- Encloses the encoder at a motor's rear end and carries its signal receptacle. IP67, with knocks and coolant in a machine shop.
- Datum: the shield's flat face, on the motor's axis; rearward positive.
- Shield: M4 threads on a 102 mm circle at 45°, 135°, 220° and 320°, and a centring lip 85.6 across and 3.5 high.
- Encoder inside: 83 mm across up to 25.5, then narrower; its plug reaches 40.4.
- Receptacle, facing up, centred at 23, seat 62 above the axis: flange 38 square, four M3 on 29.4 square, barrel 28 across. Its wires and plug pass through the opening.
- A soft gasket 2 mm thick seals the mouth and should be pressed to 1.55.
- Room ends 63 mm behind the shield.
- 20,000 a year.

A drum with a box-shaped pedestal on top holds both the encoder and the receptacle. It is die cast in A380, with a 3 mm wall that withstands knocks. One side core forms the receptacle's opening, about 30 across.

The mouth is 92 mm outside and 86 inside, and the lip centres it. Beyond 28 mm the drum tapers to 75, since the encoder narrows there. At 44 long, with a 3 mm end wall, it clears the plug by 0.6.

The four ears are 6 thick and bear directly on the shield. The land inside them is sunk by 1.55, so the casting and not the screw torque sets the gasket's squeeze. The uneven screw angles let the cover go on only one way up.

A drilled-through thread would leak. Two rails therefore thicken the pedestal's inside down to 52.5 above the axis, which leaves about 1 mm of metal under the M3 drill tips.

CAD program (CadQuery, mm):

```python
"""Encoder cover."""

import math
import cadquery as cq

STOCK = 0.5  # on the faces of castings that are machined
OUTER_DRAFT = 1.5
INNER_DRAFT = 3
FRAME_END = 105
RIM_H = 12
COVER_AT = FRAME_END + RIM_H
COVER_D, COVER_L, COVER_WALL = 92, 44, 3
COVER_BEVEL_AT, COVER_END_D = 28, 75
COVER_CIRCLE, COVER_EAR_D, COVER_EAR_T, COVER_HOLE = 102, 11, 6, 4.5
COVER_ANGLES = (45, 135, 220, 320)  # uneven, so that the cover fits one way only
COVER_GASKET_SET = 1.55
LAND_MARGIN = 1  # the land for the gasket is sunk to so far beyond the wall
PEDESTAL_W, PEDESTAL_TOP, PEDESTAL_WALL = 41, 62, 5
RAIL_X, RAIL_Y = 11.9, 52.5  # two rails in the pedestal keep its threads blind
SIGNAL_SHELL, SIGNAL_AT = (38, 29.4, 31.8, 28, 1.6), 140
SHELL_THREAD = 5.5
TAP_DRILL = {2: 1.6, 2.5: 2.05, 3: 2.5, 4: 3.3, 5: 4.2, 6: 5}
DRILL_PAST = 2.5  # a blind hole is drilled so much deeper than its thread


def around(circle, angles):
    """Places on a circle at these angles, each turned to face outward."""
    return [cq.Location((0, 0, 0), (0, 0, 1), angle) * cq.Location((circle / 2, 0, 0)) for angle in angles]


def half_section(corners):
    """A face to revolve about Z. A corner is (diameter, z), followed by a radius where it is rounded."""
    points = [(d / 2, z) for d, z, *_ in corners]
    section = cq.Sketch().polygon(points + points[:1])
    for d, z, *radius in corners:
        if radius:
            section = section.vertices(cq.selectors.NearestToPointSelector((d / 2, z, 0))).fillet(radius[0]).reset()
    return cq.Workplane("XZ").placeSketch(section)


def tapped(d, depth):
    """What drill and tap take out under z = 0 for a blind thread."""
    core, drilled = TAP_DRILL[d], depth + DRILL_PAST
    tip = -drilled - core / 2 * math.tan(math.radians(20))
    return half_section(
        [(0, 0), (d, 0), (d, -depth), (core, -depth), (core, -drilled), (0, tip)]
    ).revolve(360, (0, 0, 0), (0, 1, 0))


SIGNAL_Z = SIGNAL_AT - COVER_AT
PEDESTAL = cq.Plane(origin=(0, PEDESTAL_TOP, SIGNAL_Z), xDir=(-1, 0, 0), normal=(0, 1, 0))


def cover_body(wall, draft, corner):
    """The bevelled drum with its pedestal: the outside at a wall of 0, or the room within a wall."""
    d, end = COVER_D - 2 * wall, COVER_L - wall
    knee = d - 2 * (COVER_BEVEL_AT + STOCK) * math.tan(math.radians(draft))
    drum = half_section(
        [(0, -STOCK), (d, -STOCK), (knee, COVER_BEVEL_AT, 8), (COVER_END_D - wall, end), (0, end)]
    ).revolve(360, (0, 0, 0), (0, 1, 0))

    x = PEDESTAL_W / 2 - wall
    if wall:
        top = PEDESTAL_TOP + 1 - PEDESTAL_WALL
        outline = [
            (-x, 0), (x, 0), (x, RAIL_Y), (RAIL_X, RAIL_Y),
            (RAIL_X, top), (-RAIL_X, top), (-RAIL_X, RAIL_Y), (-x, RAIL_Y),
        ]
    else:
        outline = [(-x, 0), (x, 0), (x, PEDESTAL_TOP + 1), (-x, PEDESTAL_TOP + 1)]
    pedestal = (
        cq.Workplane("XY", origin=(0, 0, -STOCK))
        .placeSketch(cq.Sketch().polygon(outline + outline[:1]).vertices().fillet(corner))
        .extrude(end + STOCK, taper=draft)
    )

    # the seams where the pedestal's sides meet the drum, then the rim of the end
    return (
        drum.union(pedestal)
        .edges()
        .filter(lambda e: e.BoundingBox().zlen > 0.1 and 1 < e.Center().y < 45)
        .fillet(corner)
        .faces(">Z")
        .edges()
        .fillet(corner - 1.5)
    )


def cover_core():
    return cover_body(COVER_WALL, OUTER_DRAFT, 2.5)


def cover_slide():
    """The side core for the receptacle's opening."""
    return (
        cq.Workplane("XZ", origin=(0, PEDESTAL_TOP + 2, SIGNAL_Z))
        .circle(SIGNAL_SHELL[3] / 2 + 1)
        .extrude(PEDESTAL_TOP + 4 - RAIL_Y, taper=INNER_DRAFT)
    )


def cover_casting():
    outside = cover_body(0, 1, 3.5)
    ears = (  # screw ears
        cq.Workplane("XY", origin=(0, 0, -STOCK))
        .pushPoints(around(COVER_CIRCLE - COVER_EAR_D, COVER_ANGLES))
        .slot2D(2 * COVER_EAR_D, COVER_EAR_D)
        .extrude(COVER_EAR_T + STOCK, taper=INNER_DRAFT)
    )
    return outside.union(ears).cut(cover_core()).cut(cover_slide())


# the casting is faced at z = 0 and at the pedestal's top
machined = cq.Workplane("XY").box(2 * COVER_D, 2 * PEDESTAL_TOP, COVER_L + 1, centered=(True, True, False))
cover = cover_casting().intersect(machined)

# the ears bear on the shield and set the gasket's squeeze
land = (
    cq.Workplane("XY")
    .circle(COVER_D / 2 + LAND_MARGIN)
    .extrude(COVER_GASKET_SET)
    .union(
        cq.Workplane("XY").box(
            PEDESTAL_W + 2 * LAND_MARGIN,
            PEDESTAL_TOP + LAND_MARGIN,
            COVER_GASKET_SET,
            centered=(True, False, False),
        )
    )
)
cover = cover.cut(land)

holes = (
    cq.Workplane("XY")
    .pushPoints(around(COVER_CIRCLE, COVER_ANGLES))
    .circle(COVER_HOLE / 2)
    .extrude(COVER_EAR_T)
)
cover = cover.cut(holes)

thread = tapped(3, SHELL_THREAD).val()
threads = (
    cq.Workplane(PEDESTAL)
    .rarray(SIGNAL_SHELL[1], SIGNAL_SHELL[1], 2, 2)
    .eachpoint(lambda loc: thread.moved(loc), useLocalCoordinates=True)
)
cover = cover.cut(threads)

result = cover
```
